A machine's hood stands on four upright corner tubes of painted mild steel, 90 × 90 mm outside with 3 mm walls and 275 mm high. This part closes the foot of each tube and holds it down on the frame, which offers two M6 threads 44 mm apart on the tube's centre line. The screws are put in from above through the open tube. Someone servicing the machine may lean on the hood with 150 N at the tube's top edge. The tube's inside corners are rounded, and its inside width varies by up to a millimetre. Eighty a year are wanted.

It is a flat plate inside the tube, laser-cut from 4.8 mm S235 so that it welds to the tube and takes the same paint.

The tube is 84 mm wide inside. I cut the plate 82.8 mm square with 4 mm corner radii, so that it enters a tight tube and clears the rounded corners. It is pushed against two walls and tacked, and the weld fills the gap at the other two. The holes are shifted by 0.55 mm to suit: with the plate in that corner, they lie on the tube's centre line. They are 6.6 mm, for M6.

150 N at 275 mm makes 41 N m. Tipping over the tube's edge, 45 mm from the screws, it pulls about 920 N on the two together. Taken as a strip 82.8 mm long, loaded in the middle and weakened by both holes, the plate sees about 72 MPa.

CAD program (build123d, mm):

```python
"""Hood corner base."""

from build123d import *

T5 = 4.76
TUBE_WALL = 3
WELD_GAP = 1.2  # of a plate that is welded into a tube, both sides together
CLEAR = {4: 4.5, 5: 5.5, 6: 6.6, 8: 9, 10: 11, 24: 25}  # clearance holes, ISO 273
POST = 90
HOOD_BOLT = 22
RIGHT, LEFT, BACK, FRONT, UP, DOWN = (Vector(v) for v in ((1, 0, 0), (-1, 0, 0), (0, 1, 0), (0, -1, 0), (0, 0, 1), (0, 0, -1)))
BASE = (Align.CENTER, Align.CENTER, Align.MIN)
CUT = Mode.SUBTRACT


def grid(xs, ys, zs):
    """All points with these coordinates; each is a number or several."""
    xs, ys, zs = ([v] if isinstance(v, (int, float)) else v for v in (xs, ys, zs))
    return [Vector(x, y, z) for x in xs for y in ys for z in zs]


def pair(half, middle=0):
    return middle - half, middle + half


def boss(d, length, way, points, mode=Mode.ADD):
    with Locations(*[Plane(p, z_dir=way) for p in points]):
        Cylinder(d / 2, length, align=BASE, mode=mode)


def bore(d, length, way, points):
    boss(d, length, way, points, CUT)


def infill(w, h, wall):
    """A plate that goes into a hollow section, clear of its rounded inside corners. It is tacked against two walls, and the weld fills what the tube's tolerance leaves."""
    with BuildSketch() as shape:
        with Locations((WELD_GAP / 2 - 0.05, WELD_GAP / 2 - 0.05)):
            RectangleRounded(w - 2 * wall - WELD_GAP, h - 2 * wall - WELD_GAP, wall + 1)
    return shape.sketch


with BuildPart() as p:
    extrude(infill(POST, POST, TUBE_WALL), T5)
    bore(CLEAR[6], T5, UP, grid(pair(HOOD_BOLT), 0, 0))

result = p.part
```
